A robot's shoulder shaft runs in two supports on a vertical plate. This is the rear one, which also carries the reducer.

Datum: the shaft's axis, 36 mm from the plate's face.

- Bearing 20 × 42 × 12 mm, fitted from the outer side.
- Reducer housing on the outer side: Ø70 mm, four M5 threads on a 40 mm square. A 42 mm bore, 2 mm deep, centres it on the bearing.
- Plate: two M6 screws 12 mm above and below the axis, and two 4 mm dowels 27.5 mm above and below. The plate reaches from 38 mm below to 37 mm above.
- A stop bar, Ø10 mm, enters the inner side 28 mm from the axis, toward the plate.
- The arm turns close to the inner side, so nothing may stand out there.
- Peak reducer reaction 90 N m about the axis; at the stop, 1.6 kN from the bar.
- Part of a 36 kg machine carried by two people.
- Two a year, for indoor use.

One block must hold bearing, reducer and stop in line, so I mill it from 6061-T6. At two a year a casting pattern would not pay, and aluminium keeps the weight down.

The block is 72 × 66 × 15 mm, with its free corners rounded to R24. The bearing's seat is 10 mm deep, so the 12 mm bearing stands 2 mm proud and centres the housing directly. The M5 screws enter from the inner side with countersunk heads, clear of the arm.

Under 90 N m the cheek tips about its foot's edge, 33 mm from the axis. The far M6 then takes 90,000 × 45 / (45² + 21²) ≈ 1.6 kN. Its thread is 13.5 mm deep, and the core hole ends less than 2 mm from the bearing seat. Two dowels, reamed together with the plate, hold the position. The bar's hole is 10.5 mm deep and leaves 2 mm of wall to the seat.

CAD program (CadQuery, mm):

```python
"""Rear cheek. The shaft's axis is z, with the inner side at z = 0 and the outer at z = 15; x points to the plate, y down."""

import cadquery as cq

PITCH = {2: 0.4, 2.5: 0.45, 3: 0.5, 4: 0.7, 5: 0.8, 6: 1}
CLEAR = {2: 2.4, 2.5: 2.9, 3: 3.4, 4: 4.5, 5: 5.5, 6: 6.6}
SINK = 2.24  # ISO 10642 head, in diameters
BEARING_D = 42  # 6004
TIGHT = 0.01  # ball bearings' seats
GRIP_FIT = 0.02
STOP_D = 10
SHOULDER_OUT = 36
CHEEK_T, CHEEK_H, CHEEK_R, CHEEK_SQUARE = 15, 66, 24, 40
CHEEK_SEAT, CHEEK_SCREW, CHEEK_DOWEL = 10, 12, 27.5
STOP_BAR_X = 28
STOP_BAR_SEAT = 10
REAR_MIDDLE = CHEEK_T / 2


def blind(d, depth):
    """A pin's hole, which ends in the drill's point."""
    return (
        cq.Workplane("XZ")
        .polyline([(0, 0), (d / 2, 0), (d / 2, depth), (0, depth + 0.3 * d)])
        .close()
        .revolve(360, (0, 0), (0, 1))
    )


# the bearing goes in at the outer face
cheek = (
    cq.Workplane("XY")
    .box(2 * SHOULDER_OUT, CHEEK_H, CHEEK_T, centered=(True, True, False))
    .faces(">Z").workplane(origin=(0, 0, CHEEK_T))
    .cboreHole(36, BEARING_D - TIGHT, CHEEK_SEAT)
    .faces(">Z").edges("%CIRCLE").chamfer(0.4)
    .edges("|Z and <X").fillet(CHEEK_R)
)

# blind threads, with their core holes two pitches deeper
feet = [(-CHEEK_SCREW, 0), (CHEEK_SCREW, 0)]
cheek = (
    cheek.faces(">X").workplane(origin=(SHOULDER_OUT, 0, REAR_MIDDLE))
    .pushPoints(feet).hole(6, 13.5)
    .pushPoints(feet).hole(6 - PITCH[6], 13.5 + 2 * PITCH[6])
)

dowel = blind(4 - GRIP_FIT, 9.5).rotate((0, 0, 0), (0, 1, 0), -90)
for side in (-1, 1):
    cheek = cheek.cut(dowel.translate((SHOULDER_OUT, side * CHEEK_DOWEL, REAR_MIDDLE)))

cheek = cheek.cut(blind(STOP_D - GRIP_FIT, STOP_BAR_SEAT + 0.5).translate((STOP_BAR_X, 0, 0)))

result = (
    cheek.faces("<Z").workplane(origin=(0, 0, 0))
    .rarray(CHEEK_SQUARE, CHEEK_SQUARE, 2, 2)
    .cskHole(CLEAR[5], SINK * 5, 90)
)
```
